- Fixed hub that carries a panning camera under the bottom plate of a tunnel robot.
- Datum: underside of the plate, on the pan axis; plus is up.
- Plate: 4 mm thick, with a 56.5 mm hole on the axis, four 5.5 mm holes on a 115 mm circle at 45, 135, 225 and 315 degrees, and two 6.6 mm holes on a 112 mm circle at 120 and 300 degrees. Angles run anticlockwise from x, seen from above; x lies along the robot's rail.
- M5 posts come down through the four holes and clamp base and plate. Two 6 mm dowels through the others locate the pan motor's tray.
- Two 6805 bearings (25 x 37 x 7 mm) fill -4 to 10 mm, under a retainer with three M3 screws on a 47 mm circle. Below them goes a 28 x 40 x 5 mm lip seal.
- The turning yoke, 152 mm across, starts at -13 mm.
- Load: 1.8 kg hanging 126 mm down, and 6 N m in an end stop.
- Water must not pass the plate. 80 a year.

Everything here is round and must run true to one axis, so it is turned from 6061 bar. Hub and bearing seat are cut in one chucking.

The bearings lie side by side, with centres 7 mm apart, so 6 N m loads each with about 860 N, which a 6805 stands. They rest on a shoulder of 33 mm bore, and the seal has its own 40 mm bore at the bottom. The hub is 56 mm across, so it fits the plate's hole and leaves 9.5 mm of wall for the M3 threads.

Below the plate the flange is 156 mm wide. A raised face of 140 mm bears metal to metal on the plate. Outside it the rim is 1.5 mm lower, which leaves a seat for a flat gasket with a fixed squeeze.

The flange ends at -11 mm, 2 mm above the yoke. M5 threads and dowel holes are blind, so no water can follow them.

CAD program (CadQuery, mm):

```python
"""Camera base."""

import math
import cadquery as cq

PITCH = {3: 0.5, 4: 0.7, 5: 0.8, 6: 1, 8: 1.25, 10: 1.5, 12: 1.75}  # ISO coarse threads
TAP_DRILL = {3: 2.5, 4: 3.3, 5: 4.2, 6: 5, 8: 6.8, 10: 8.5, 12: 10.2}


def ring(d, count, start=45):
    return [(d / 2 * math.cos(math.radians(start + k * 360 / count)), d / 2 * math.sin(math.radians(start + k * 360 / count))) for k in range(count)]


GASKET_SEAT = 1.5
STUD_THREAD = 7.3
STUD_DRILL = 8.6
DOWEL_D = 6
CAMERA_D, CAMERA_BAND, CAMERA_LOW, CAMERA_HUB, CAMERA_HUB_TOP, CAMERA_SCREWS = 156, 146, -11, 56, 10, ring(115, 4)
CAMERA_SEAT = 140  # its gasket lies outside this
PAN_BEARING = (25, 37, 7)
PAN_SEAL = (28, 40, 5)
RETAINER_SCREWS = ring(47, 3, 60)
PAN_SEAT = CAMERA_HUB_TOP - 2 * PAN_BEARING[2]
TRAY_PINS = ring(112, 2, 120)
TRAY_PIN_DEPTH = 7


def drill_depth(m, depth):
    return depth + math.ceil(3 * PITCH[m])


def tapped(body, m, depth, spots, z=0, drilled=None):
    """Blind threads that go down into the face at height z."""
    return (
        body.copyWorkplane(cq.Workplane("XY", origin=(0, 0, z)))
        .pushPoints(spots)
        .hole(m, depth)
        .pushPoints(spots)
        .hole(TAP_DRILL[m], drilled or drill_depth(m, depth))
    )


def reamed(body, d, depth, spots):
    """Blind reamed holes, with the pilot drill's point under them."""
    pilot = d / 2 - 0.1
    cutter = (
        cq.Workplane("XZ")
        .polyline([(0, 0), (d / 2, 0), (d / 2, -depth), (pilot, -depth), (pilot, -depth - 0.5), (0, -depth - 0.5 - 0.3 * (d - 0.2))])
        .close()
        .revolve(360, (0, 0, 0), (0, 1, 0))
    )
    for x, y in spots:
        body = body.cut(cutter.translate((x, y, 0)))
    return body


def chamfered(profile):
    """A turned profile of (diameter, z) points as (radius, z); a third number chamfers that corner."""
    at, out = [cq.Vector(p[0] / 2, p[1]) for p in profile], []
    for k, p in enumerate(profile):
        ends = [at[k] + (at[j % len(at)] - at[k]).normalized() * p[2] for j in (k - 1, k + 1)] if len(p) > 2 else [at[k]]
        out += [(q.x, q.y) for q in ends]
    return out


def turned(profile):
    return cq.Workplane("XZ").polyline(chamfered(profile)).close().revolve(360, (0, 0, 0), (0, 1, 0))


CAMERA_BASE = [(PAN_SEAL[1], CAMERA_LOW, 0.5), (CAMERA_BAND, CAMERA_LOW, 1), (CAMERA_BAND, -5), (CAMERA_D, -5, 0.5), (CAMERA_D, -GASKET_SEAT),
               (CAMERA_SEAT, -GASKET_SEAT), (CAMERA_SEAT, 0), (CAMERA_HUB, 0), (CAMERA_HUB, CAMERA_HUB_TOP, 0.5), (PAN_BEARING[1], CAMERA_HUB_TOP, 0.5),
               (PAN_BEARING[1], PAN_SEAT), (33, PAN_SEAT), (33, CAMERA_LOW + PAN_SEAL[2]), (PAN_SEAL[1], CAMERA_LOW + PAN_SEAL[2])]
RETAINER_THREAD = 6

base = turned(CAMERA_BASE)
base = tapped(base, 5, STUD_THREAD, CAMERA_SCREWS, drilled=STUD_DRILL)
base = reamed(base, DOWEL_D, TRAY_PIN_DEPTH, TRAY_PINS)
base = tapped(base, 3, RETAINER_THREAD, RETAINER_SCREWS, CAMERA_HUB_TOP)

result = base
```
